On a classroom robot, an upright sensor plate is swept from side to side by a small servo. This part joins the two. Datum: the servo's axis at the top of its nylon arm, with the plate ahead.
- The arm is 32 mm long and 1.5 thick, and lies crosswise. It has pilot holes for 2 mm tapping screws 12 mm to each side.
- The arm's own centre screw, with a head 4 mm across, is fitted last and must be reached from above.
- The plate is 2.5 mm thick and 48 wide. Its middle plane stands 10 mm ahead of the axis. It has a tenon 10.5 mm wide at its centre, and takes M3 screws from below, 13.5 mm to each side.
- Someone may knock the plate rearward with 10 N, up to 32 mm above its foot.
- 10,000 a year.

All the joints lie in one plane, so a flat piece is enough: 2 mm acrylic, cut by laser, 38 mm wide and 24 deep.

The tenon's slot is 10.7 × 2.7 mm, 0.1 mm of play a side, and it sets the plate square before the two M3 screws draw it down. A 5 mm hole on the axis lets the centre screw's head through, so that the screw clamps the arm itself and the finished head can be lifted off with one screw. Two 2.2 mm holes take the tapping screws into the arm.

The weakest line runs through the slot and both M3 holes, where 20.9 mm of width is left. The knock brings 10 × 32 = 320 N mm there, or 6 × 320 / (20.9 × 2²) = 23 MPa, about a third of what acrylic bears. Ahead of the slot 2.65 mm of sheet remains to close it.

The model, in build123d:

```python
"""Head foot."""

from build123d import *

SIDES = (1, -1)  # the robot's left, then its right
SHEET, THIN_SHEET = 2.5, 2  # black acrylic: the sensor plate, then this foot
SLOT_PLAY = 0.2
M3_CLEAR = 3.2
M2_CLEAR = 2.2
HORN_SCREW_X = 12
FOOT_W, FOOT_Y, FOOT_BORE, PLATE_Y = 38, (-14, 10), 5, -10
TENON_W = 10.5
T_SLOT_X = 13.5


def both_sides(points):
    return [(side * x, y) for x, y in points for side in SIDES]


with BuildPart() as foot:
    with BuildSketch():
        with Locations((0, sum(FOOT_Y) / 2)):
            RectangleRounded(FOOT_W, FOOT_Y[1] - FOOT_Y[0], 1)
        with Locations((0, PLATE_Y)):
            Rectangle(TENON_W + SLOT_PLAY, SHEET + SLOT_PLAY, mode=Mode.SUBTRACT)
    extrude(amount=THIN_SHEET)
    Hole(FOOT_BORE / 2)  # the way to the arm's centre screw
    with Locations(*both_sides([(HORN_SCREW_X, 0)])):
        Hole(M2_CLEAR / 2)
    with Locations(*both_sides([(T_SLOT_X, PLATE_Y)])):
        Hole(M3_CLEAR / 2)

result = foot.part
```
